In a robot's outer link, a double belt pulley turns on a fixed axle, and this piece holds the axle and slides 3 mm forward and back to set the belt tension. From the axle's centre, x forward, it lies on four pads with M4 threads at (±25, ±45), and the axle's M8 stud passes down through it to a nut. One belt pulls forward with up to 340 N, 23 mm above it, and the other rearward with 124 N, 7 mm above. Posts about 10.5 mm across stand at (-41.7, ±49) and (42.3, ±35.5), the walls are 53 mm to either side at the axle and 51 mm at x 36, and 3,000 a year are needed.

A flat plate does this job, and laser cutting gives its outline, slots and hole in one step without a die. It is 4 mm S235, zinc plated.

The belts tip the axle with 340 × 0.023 - 124 × 0.007 = 7 N m. Half goes to each pair of screws, and spread evenly across the 92 mm section beside the axle hole that would be only about 14 MPa. But it enters through the axle's 17 mm flange, so the stress is higher near the hole. Even if a strip only as wide as the flange carried it all, with 17 - 8.2 = 8.8 mm of steel beside the hole, that would be 3,500 / (8.8 × 4² / 6) = about 150 MPa, and S235 yields at 235 MPa. Steel also gives the axle's flange and nut a hard face to clamp on.

Four slots, 4.5 mm wide with 6 mm of travel, let the plate slide while its screws stay in the pads. They have 2.75 mm of steel beyond them, which makes the plate 66 x 100 mm. At 66 mm it still clears the posts at both ends of its travel. The front edge is straight, so that a lever can push the plate back to tighten the forward belt.

The model, in build123d:

```python
"""Idler carrier."""

from collections import namedtuple
from build123d import *

CLEAR = {3: 3.4, 4: 4.5, 5: 5.5, 8: 9, 10: 11}
THICK_SHEET = 4
Bearing = namedtuple("Bearing", "name bore d width ring")
UPPER_BEARING = Bearing(688, 8, 16, 5, 10.6)
Slots = namedtuple("Slots", "xs y take_up slack")  # the screws of a sliding plate, and its travel back and forward from where the belt is taut
CARRIER_SLOTS = Slots((-25, 25), 45, 3, 3)
CARRIER_L = 66
SLOT_EDGE = 5
CUT = Mode.SUBTRACT


def both_sides(places):
    return [(x, way * y) for x, y in places for way in (-1, 1)]


def slot_screws(slots, x=0):
    return both_sides([(x + dx, slots.y) for dx in slots.xs])


def rounded(points, radius, plane=Plane.XY):
    """A polygon with round corners, on a plane."""
    face = Face(Wire.make_polygon(points))
    if face.normal_at().Z < 0:
        face = Face(Wire.make_polygon(points[::-1]))
    return plane * face.fillet_2d(radius, face.vertices())


def holes_in(places, d):
    with Locations(*places):
        Circle(d / 2, mode=CUT)


def slotted_plate(outline, slots):
    """A plate that slides on four screws to set a belt's tension. outline: its corners on the side of +y."""
    add(rounded(outline + [(x, -y) for x, y in outline[::-1]], 4))
    with Locations(*slot_screws(slots, (slots.take_up - slots.slack) / 2)):
        SlotCenterToCenter(slots.take_up + slots.slack, CLEAR[4], mode=CUT)


def square_edge(length, slots):
    return [(way * length / 2, slots.y + SLOT_EDGE) for way in (-1, 1)]


with BuildPart() as plate:
    with BuildSketch():
        slotted_plate(square_edge(CARRIER_L, CARRIER_SLOTS), CARRIER_SLOTS)
        holes_in([(0, 0)], UPPER_BEARING.bore + 0.2)
    extrude(amount=THICK_SHEET)

result = plate.part
```
